- Links a gripper's finger to its jaw, and lets staff set the jaw for items 145 to 300 mm long.
- Datum: the finger's first thread, which is 30 mm from the gripper's middle when closed. x points outwards.
- Finger: flat underside, 18 mm wide, from x = -8 to 24, with M5 threads 8 mm deep at x = 0 and 16.
- Jaw: lies flat against the rail's underside, over the finger's screws as well. It has two M5 threads, 9 mm apart along x; its gripping face is 8 mm outboard of the inner one.
- Load at the gripping face, 39 mm below the rail: up to 380 N outwards from the grip, and 30 N in any other direction.
- Little weight, since a robot's wrist carries it.
- 3,000 a year, two to a gripper.

For items of 145 to 300 mm, the jaw's inner screw must stand at x = 34.5 to 112 and its outer one 9 mm further. A single slot with end centres at x = 26.5 and 138 covers that with room to spare, and any length between can be set.

Both sets of screws need sunk heads. The jaw covers the finger's screws, and at the innermost setting a jaw screw reaches under the finger. So the rail is 12 mm thick: 5.5 mm for a head and 6.5 mm to clamp. The slot is 9.5 mm wide above and 5.5 mm below.

I mill it from 20 mm wide 6061-T6 bar, light and stiff enough. With the jaw fully out, 30 N up or down acts 113 mm beyond the finger and bends the rail by about 0.1 mm. The grip's 380 N, 45 mm below the rail's middle, stresses the slotted section to about 63 MPa, a quarter of yield. With the jaw fully out it also lifts the rail by about 0.9 mm and tips the gripping face outwards by about 0.7 mm, so staff must set each jaw that much further in; the slot has room for it.

CAD program (CadQuery, mm):

```python
"""Finger rail. x = 0 is the finger's first thread; z = 0 is the finger's pivot, 27 mm above the rail's top face."""

import cadquery as cq

start, end = -8, 149
top, thick, width = -27, 12, 20
bolts = [(0, 0), (16, 0)]
slot = (26.5, 138)
head_room = 5.5
head_d, bolt_d = 9.5, 5.5

low = top - thick
slot_length = slot[1] - slot[0]
slot_middle = ((slot[0] + slot[1]) / 2, 0, top)

block = (
    cq.Workplane("XY", origin=((start + end) / 2, 0, low))
    .rect(end - start, width)
    .extrude(thick)
    .edges("|Z")
    .fillet(1.5)
)

# finger bolts, with their seats in the underside
block = (
    block.faces("<Z")
    .workplane(origin=(0, 0, low))
    .pushPoints(bolts)
    .cboreHole(bolt_d, head_d, head_room)
)

# head slot
block = (
    block.faces(">Z")
    .workplane(origin=slot_middle)
    .slot2D(slot_length + head_d, head_d)
    .cutBlind(-head_room)
)

# bolt slot
block = (
    block.faces(">Z")
    .workplane(origin=slot_middle)
    .slot2D(slot_length + bolt_d, bolt_d)
    .cutThruAll()
)

result = block
```
